This is the upper body of a submerged pool robot that stands in sun, chlorine and salt; 30,000 a year. With x across and y rearward from the robot's centre and z from the tips of the unbent brushes, 11.5 mm below the tracks, it closes a lower body whose 338 × 378 mm rim climbs from z 137 at the nose to about 195, with screw towers at (±45, −140.5) and (±112, 143), and it seats a basket collar of 203 × 147 mm centred at y −50, locked by handle pegs at x ±112.5, under a lid that is open at the rear and hooks in at y −138. A pump cover with a 77 mm duct at y 114 holds down the handle's 15 mm trunnions (y 85, z 272), which swing from 42° to 96° and lift 120 N; floats push up 6 N each at x ±121, a 10 mm cord sleeve pulls 100 N at x −58, z 262.5, and the pump may draw only through the basket.

Sun on a coloured outside face points to ASA, injection moulded with a 3 mm wall. The flanks lean inward from rim to deck, so the shell leaves its mould freely but for the four keyholes: their 5.4 mm eyes lie under 3.7 mm slots, so a slide on each side must form them and draw outward along x.

The handle's trunnions lie in open saddles, and the pocket round each leg does a second job: its rear flank stops the handle at 42° and its front rim at about 98°, just past the 96° that it needs. A small hole drains each pocket.

A 2.5 mm dam across the deck closes the lid's open end. Without it the pump would draw unfiltered water under the lid. Four slots ahead of the dam pass the water that leaves the top of the basket.

Two hollow 10 mm pegs on each side hold a float. The cord's sleeve lies in a half-round bed beside two screw bosses for a clamp, with a hatch in front for the plug. The basket's pegs enter keyholes that they pass only while its handles stand upright.

The part in CadQuery (millimetres):

```python
"""Top shell."""

import math
import cadquery as cq

UP, DOWN = (0, 0, 1), (0, 0, -1)
SIDES = (1, -1)
DRAFT = 0.6  # bosses, ribs and bores
WALL_DRAFT = 1
LAND = 2.5  # the straight part of a moulded press fit
WALL = 3  # the shell's own wall, and the floor under screw heads
SKIN = 2.5  # the dam, the walls round wells, pockets and the cord's bed, and the pump cover's wall
SKIN_COVE = 1.2
BOSS_COVE = 1
SHUT_OFF = 3.5  # the lean of windows and notches in which the mould's halves shut on each other
BIG = dict(d=4.2, length=16, pilot=3.3, clear=4.6, boss=9)
MID = dict(d=3.5, length=13, pilot=2.8, clear=3.9, boss=7.4)
WAIST_LINE = ((-188, 137), (43, 198), (190, 193), 150)
DECK_LINE = ((-161, 230.5), (53, 290.5), (167.5, 252.5), 155)
GATE_PAD = (16, 2.2)
WAIST_PLAN = (169, -188, 190, 5.5, 4.5)
DECK_PLAN = (144, -161, 167.5, 5.2, 4.5)
DECK_EDGE_R = 4
SHELL_SCREWS = [(s * x, y) for s in SIDES for x, y in ((45, -140.5), (112, 143))]  # from above: under the lid, and behind the handle
SHELL_SEAT = 6
VENT_D = 2.5
FLOAT_Y = 76
FLOAT_PEG_X = 121
FLOAT_PEG_PITCH = 72
FLOAT_PEG_Z = 232
FLOAT_PEG_D = 10
FLOAT_PEG_Y = [FLOAT_Y + s * FLOAT_PEG_PITCH / 2 for s in SIDES]
LID_FOOT_PLAN = (133, -150, 157, 5.2, 4.5)
LID_TOP_PLAN = (128, -143, 151, 5.2, 4.5)
LID_H = 15
DAM_Y = 52.8
CATCH_V = -91.5
CATCH_W = 18
CATCH_T = 2
PIVOT_Y = 85
PIVOT_Z = 272
HANDLE_OUTER = [(129, -9), (129, 92), (113, 147)]
HANDLE_INNER = [(114, -9), (114, 88), (104, 118)]
TRUNNION_D = 15
TRUNNION_X = 98
POCKET_R, POCKET_FLANK = 13.3, 47
PUMP_Y = 114
OUTLET_D = 77
HOOD_REAR = 159
HOOD_SCREWS = [(s * x, y) for s in SIDES for x, y in ((86, PIVOT_Y), (84, 132))]
HOOD_SEAT = 4
CORD_X = -58
CORD_Z = 262.5
RELIEF_NECK = 10
RELIEF_FLANGE = 15
CLAMP_Y = 138
CLAMP_W = 12
CLAMP_Z = 264.7
CLAMP_PITCH = 21
CORD_HATCH = 31  # the cord's plug and nut pass through it
CLAMP_SCREWS = [(CORD_X + s * CLAMP_PITCH / 2, CLAMP_Y) for s in SIDES]
BASKET_Y = -50
COLLAR = (101.5, -123, 23.7, 16)  # half width, front, rear, corner
RIM = (110, -133.5, 39.5, 26)
BAIL_V = (-2.5, 9.5)
BAIL_W = 6.2
BAIL_PEG_D = 5
BAIL_FLATS = 3
LOCK_X = 112.5
LUG_T = 3
LUG_R = 5


def slope(degrees):
    return math.tan(math.radians(degrees))


def polar(r, degrees, about=(0, 0)):
    return about[0] + r * math.cos(math.radians(degrees)), about[1] + r * math.sin(math.radians(degrees))


def level(line, y):
    """The height of a line at y."""
    (y0, z0), (y1, z1), (y2, z2), r = line
    a, b = math.atan2(z1 - z0, y1 - y0), math.atan2(z2 - z1, y2 - y1)
    t = r * math.tan((a - b) / 2)
    if not y1 - t * math.cos(a) < y < y1 + t * math.cos(b):
        return z1 + (y - y1) * math.tan(a if y < y1 else b)
    cy, cz = y1 - t * math.cos(a) + r * math.sin(a), z1 - t * math.sin(a) - r * math.cos(a)
    return cz + math.sqrt(r * r - (y - cy) ** 2)


TILT = math.degrees(math.atan2(DECK_LINE[1][1] - DECK_LINE[0][1], DECK_LINE[1][0] - DECK_LINE[0][0]))
DECK = cq.Location(cq.Vector(0, BASKET_Y, level(DECK_LINE, BASKET_Y)), cq.Vector(1, 0, 0), TILT)  # the frame of x, v and w


def on_deck(x, v, w):
    return (DECK * cq.Location(cq.Vector(x, v, w))).toTuple()[0]


def cone(at, way, d, length, draft=DRAFT):
    """A boss or a core pin, d across at its foot, that narrows along its way."""
    return cq.Workplane(obj=cq.Solid.makeCone(d / 2, d / 2 - length * slope(draft), length, cq.Vector(*at), cq.Vector(*way)))


def rod(at, way, d, length):
    return cq.Workplane(obj=cq.Solid.makeCylinder(d / 2, length, cq.Vector(*at), cq.Vector(*way)))


def landed(at, d, length, draft=WALL_DRAFT):
    """For a press fit: straight for a short land, and drafted from there on."""
    lean = (length - LAND) * slope(draft)
    profile = [(0, 0), (d / 2, 0), (d / 2, LAND), (d / 2 - lean, length), (0, length)]
    return cq.Workplane("XZ").polyline(profile).close().revolve(360, (0, 0, 0), (0, 1, 0)).translate(at)


def between(*sections):
    """A straight loft through rectangles (z, x0, x1, y0, y1, corner radius)."""
    outlines = []
    for z, x0, x1, y0, y1, r in sections:
        outline = cq.Sketch().rect(x1 - x0, y1 - y0)
        if r:
            outline = outline.vertices().fillet(r)
        outlines.append(outline.moved(cq.Location(cq.Vector((x0 + x1) / 2, (y0 + y1) / 2, z))))
    return cq.Workplane("XY").placeSketch(*outlines).loft(ruled=True)


def pad(xs, ys, zs, r=0, draft=DRAFT):
    """A rib, pad or pocket that has these sizes at the first z and narrows toward the second."""
    lean, (x0, x1), (y0, y1) = abs(zs[1] - zs[0]) * slope(draft), sorted(xs), sorted(ys)
    return between((zs[0], x0, x1, y0, y1, r), (zs[1], x0 + lean, x1 - lean, y0 + lean, y1 - lean, r and r - lean))


def around(middle, size):
    return middle - size / 2, middle + size / 2


def across(points, xs):
    """A polygon of (y, z) points, drawn out along x."""
    return cq.Workplane("YZ", origin=(min(xs), 0, 0)).polyline(points).close().extrude(abs(xs[1] - xs[0]))


def trough(y, z, r, xs, angles=(89, 91), reach=60):
    """A round seat along x whose two flanks run out at these angles from +y."""
    low, high = angles
    a, b = polar(r, low - 90, (y, z)), polar(r, high + 90, (y, z))
    return (
        cq.Workplane("YZ", origin=(min(xs), 0, 0))
        .moveTo(*a)
        .threePointArc(polar(r, (low + high) / 2 + 180, (y, z)), b)
        .lineTo(*polar(reach, high, b))
        .lineTo(*polar(reach, low, a))
        .close()
        .extrude(abs(xs[1] - xs[0]))
    )


def lug(x, y, z, r, thick, foot):
    """An upright ear about an axis along x, with draft on all sides, down to the height foot."""
    return trough(y, z, r, around(x, 2 * thick), (269, 271)).intersect(pad(around(x, thick), around(y, 4 * r), (foot, z + r + 1)))


def gathered(parts):
    """The solids of several parts, on one workplane."""
    return cq.Workplane("XY").newObject([solid for part in parts for solid in part.solids().vals()])


def roots(part, before):
    """The inside corners that a part's last feature has made."""
    old, solid = before.edges().vals(), part.solids().val()
    corners = []
    for edge in part.edges().vals():
        if any(edge.isSame(other) for other in old):
            continue
        faces = edge.ancestors(solid, "Face").Faces()
        if len(faces) != 2:
            continue
        middle = edge.positionAt(0.5)
        a, b = [face.normalAt(middle).normalized() for face in faces]
        if a.cross(b).Length > 0.5 and solid.isInside(middle + (a - b) * 0.01):
            corners.append(edge)
    return part.newObject(corners)


def under(line, lift=0):
    """All that lies below a line."""
    points = [(-300, -100), (300, -100), (300, level(line, 300) + lift), (line[1][0], line[1][1] + lift), (-300, level(line, -300) + lift), (-300, -100)]
    profile = cq.Sketch().polygon(points).vertices(">Y").fillet(line[3])
    return cq.Workplane("YZ").placeSketch(profile).extrude(300, both=True)


def under_slope(w):
    """All that lies below the plane w above the straight part of the deck."""
    return cq.Workplane(obj=cq.Solid.makeBox(600, 800, 500 + w, cq.Vector(-300, -400, -500)).moved(DECK))


def ring(plan, line, inset=0, count=48):
    """Points round a plan, each at the height of a line."""
    half, nose, tail, front, rear = plan
    points = []
    for k in range(count):
        v, u = polar(1, 360 * k / count)
        n = rear if v > 0 else front
        r = (abs(u) ** n + abs(v) ** n) ** (-1 / n)
        y = (nose + tail) / 2 + r * v * ((tail - nose) / 2 - inset)
        points.append(cq.Vector(r * u * (half - inset), y, level(line, y)))
    return points


def ruled(lower, upper, *heights, step=4):
    """The solid whose straight flanks pass through two rings, between two heights."""
    cuts = []
    for z in heights:
        c = [p + (q - p) * ((z - p.z) / (q.z - p.z)) for p, q in zip(lower, upper)] * 2
        way = lambda k: ((c[k + 1] - c[k - 1]) * 8 - c[k + 2] + c[k - 2]) * (1 / 12)
        cuts.append(
            cq.Wire.assembleEdges(
                [
                    cq.Edge.makeSpline(c[k : k + step + 1], tangents=[way(k), way(k + step)], parameters=list(range(step + 1)), scale=False)
                    for k in range(step // 2, len(lower), step)
                ]
            )
        )
    return cq.Workplane(obj=cq.Solid.makeLoft(cuts, True))


def crowned(flanks, top, r):
    """Flanks cut off by a top, with the edge between them rounded."""
    return flanks.intersect(top).faces().filter(lambda f: f.normalAt().normalized().z > 0.9).edges("not |X").fillet(r)


def shell_body(inset=0):
    flanks = ruled(ring(WAIST_PLAN, WAIST_LINE, inset), ring(DECK_PLAN, DECK_LINE, inset), 125 - inset, 292)
    return crowned(flanks, under(DECK_LINE, -inset), DECK_EDGE_R - inset)


def shell_seat_z(y):
    return level(DECK_LINE, y) - SHELL_SEAT


def handle_pocket(side, grow=0):
    """The room for a leg and its trunnion. The rear flank stops the handle laid back, the front rim stops it upright."""
    leg = side * (HANDLE_INNER[0][0] - 1 - grow), side * (HANDLE_OUTER[0][0] + 1 + grow)
    seat = side * (TRUNNION_X - 0.5 - grow), side * HANDLE_INNER[0][0]
    return (
        trough(PIVOT_Y, PIVOT_Z, POCKET_R + grow, leg, (POCKET_FLANK, 91))
        .union(trough(PIVOT_Y, PIVOT_Z, TRUNNION_D / 2 + 0.15 + grow, seat))
        .intersect(pad((seat[0], leg[1]), around(PIVOT_Y + 20, 140), (PIVOT_Z + 14, PIVOT_Z - 30), 0, WALL_DRAFT))
    )


def keyhole(side, v, length=2 * LUG_T):
    """A basket handle's peg passes the slot only while the handle is upright."""
    _, y, z = on_deck(0, v, BAIL_W)
    half = BAIL_FLATS / 2 + 0.35
    flank = [(half, 0), (half, 3), (half + 1.4, LUG_R + 0.5), (half + 1.4, 2 * LUG_R)]  # its mouth is flared
    slot = across([(y + s * u, z + h) for s in SIDES for u, h in flank[::s]], (side * (LOCK_X - LUG_T), side * (LOCK_X - LUG_T + length)))
    return rod(on_deck(side * (LOCK_X - LUG_T), v, BAIL_W), (side, 0, 0), BAIL_PEG_D + 0.4, length).union(slot)


def bail_lug(x, v):
    """An ear for one of the basket handles."""
    _, y, z = on_deck(0, v, BAIL_W)
    return lug(x, y, z, LUG_R, LUG_T, z - 10).cut(under_slope(-0.5))


def hood_seat_z(y):
    return level(DECK_LINE, y) - HOOD_SEAT


def cord_bed(r, ys):
    """A round bed along y for the cord's relief, open upward."""
    return trough(0, CORD_Z, r, ys, reach=12).rotate((0, 0, 0), (0, 0, 1), 90).translate((CORD_X, 0, 0))


def make_top_shell():
    bed = CLAMP_Y - CLAMP_W / 2, HOOD_REAR - 8

    bosses = [cone((x, y, shell_seat_z(y) - WALL), UP, BIG["boss"] + 2 * SKIN, 15, -WALL_DRAFT) for x, y in SHELL_SCREWS]
    bosses += [landed((s * FLOAT_PEG_X, y, FLOAT_PEG_Z), FLOAT_PEG_D, 60, -DRAFT) for s in SIDES for y in FLOAT_PEG_Y]
    bosses += [cone((x, y, hood_seat_z(y) - WALL), UP, MID["boss"] + 0.4 + 2 * SKIN, 15, -WALL_DRAFT) for x, y in HOOD_SCREWS]
    bosses += [cord_bed(RELIEF_NECK / 2 + SKIN, (bed[0] - 1, bed[1] + 1))]
    inside = handle_pocket(1, SKIN).union(handle_pocket(-1, SKIN)).union(gathered(bosses)).intersect(under(DECK_LINE, -WALL / 2))

    deck = level(DECK_LINE, DAM_Y)  # this dam closes the lid's open end, so that the pump draws through the basket only
    dam = between(*[(z, -half, half, DAM_Y - SKIN + lean, DAM_Y - lean, 0) for z, half, lean in ((deck - 2, LID_FOOT_PLAN[0] - 2.8, 0), (deck + LID_H - WALL, LID_TOP_PLAN[0] - 2.8, 0.2))])
    saddle = (  # saddle for the cord
        pad(around(CORD_X, 2 * RELIEF_NECK), (HOOD_REAR - SKIN + 0.1, HOOD_REAR - 0.1), (CORD_Z - 9, CORD_Z - 3))
        .intersect(cord_notch(0.2))
        .cut(rod((CORD_X, HOOD_REAR - 5, CORD_Z), (0, 1, 0), RELIEF_NECK, 10))
    )

    tail, waist = WAIST_LINE[2]
    shell = (
        shell_body()
        .union(pad(around(0, GATE_PAD[0]), (tail - 2, tail + 0.05), (waist - 1, waist + GATE_PAD[1])))
        .cut(shell_body(WALL))
        .cut(under(WAIST_LINE))
    )
    part = shell.union(inside)
    shell = roots(part, shell).fillet(BOSS_COVE)
    part = shell.union(gathered([dam, saddle]))
    shell = roots(part, shell).filter(lambda edge: edge.Length() > LID_TOP_PLAN[0]).fillet(SKIN_COVE)
    part = shell.cut(gathered([handle_pocket(s) for s in SIDES]))
    part = roots(part, shell).fillet(BOSS_COVE)

    posts = [bail_lug(s * LOCK_X, v) for s in SIDES for v in BAIL_V]
    posts += [cone((x, y, CLAMP_Z), DOWN, MID["boss"] + 0.2, MID["length"]) for x, y in CLAMP_SCREWS]
    part = part.union(gathered(posts))

    half, front, rear, corner = COLLAR
    holes = [pad(around(0, 2 * half + 1), (front - 0.5, rear + 0.5), (230, 285), corner + 0.5, -DRAFT)]
    holes += [cone((0, PUMP_Y, 250), UP, OUTLET_D + 1, 40, -WALL_DRAFT)]
    holes += [pad(around(x, 44), (RIM[2] + 1, DAM_Y - SKIN - 1.5), (275, 290), 3, -WALL_DRAFT) for x in (-75, -25, 25, 75)]  # water from the top screen
    holes += [pad(around(CORD_X, RELIEF_FLANGE + 1), (bed[1], HOOD_REAR - SKIN - 0.3), (250, 280), 1, -WALL_DRAFT), pad(around(CORD_X, CORD_HATCH), (bed[0] - CORD_HATCH, bed[0]), (250, 280), 4, -DRAFT)]
    holes += [cord_bed(RELIEF_NECK / 2, (bed[0] - 2, bed[1] + 2))] + [rod((x, y, CLAMP_Z), DOWN, MID["pilot"], MID["length"] - 2) for x, y in CLAMP_SCREWS]
    holes += [rod((s * (HANDLE_INNER[0][0] + HANDLE_OUTER[0][0]) / 2, PIVOT_Y - 3, PIVOT_Z), DOWN, VENT_D, POCKET_R + WALL) for s in SIDES]  # the handle's pockets drain
    holes += [catch_slot()]
    holes += [keyhole(s, v) for s in SIDES for v in BAIL_V]
    holes += [cone((x, y, shell_seat_z(y)), UP, BIG["boss"], 12, -WALL_DRAFT) for x, y in SHELL_SCREWS]
    holes += [rod((x, y, shell_seat_z(y) + 1), DOWN, BIG["clear"], 6) for x, y in SHELL_SCREWS]
    holes += [cone((s * FLOAT_PEG_X, y, FLOAT_PEG_Z), UP, FLOAT_PEG_D - 3, level(DECK_LINE, y) - WALL - 0.5 - FLOAT_PEG_Z) for s in SIDES for y in FLOAT_PEG_Y]
    holes += [cone((x, y, hood_seat_z(y)), UP, MID["boss"] + 0.4, 12, -WALL_DRAFT) for x, y in HOOD_SCREWS]
    holes += [rod((x, y, hood_seat_z(y) + 1), DOWN, MID["clear"], 6) for x, y in HOOD_SCREWS]
    return part.cut(gathered(holes))


def catch_slot():
    """The lid's hook passes square to the deck and catches under the slot's front edge."""
    front, rear = on_deck(0, CATCH_V - 0.1, -WALL), on_deck(0, CATCH_V + CATCH_T + 2.6, -WALL)
    return across([on_deck(0, CATCH_V - 0.1, -WALL - 1)[1:], (rear[1], front[2] - 1), (rear[1] + 0.2, front[2] + 8), on_deck(0, CATCH_V - 0.1, 3)[1:]], around(0, CATCH_W + 2))


def cord_notch(inset=0):
    notch = trough(0, CORD_Z, RELIEF_NECK / 2 - inset, (-5, 5), (270 - SHUT_OFF, 270 + SHUT_OFF))
    return notch.rotate((0, 0, 0), (0, 0, 1), 90).translate((CORD_X, HOOD_REAR, 0))


result = make_top_shell()
```
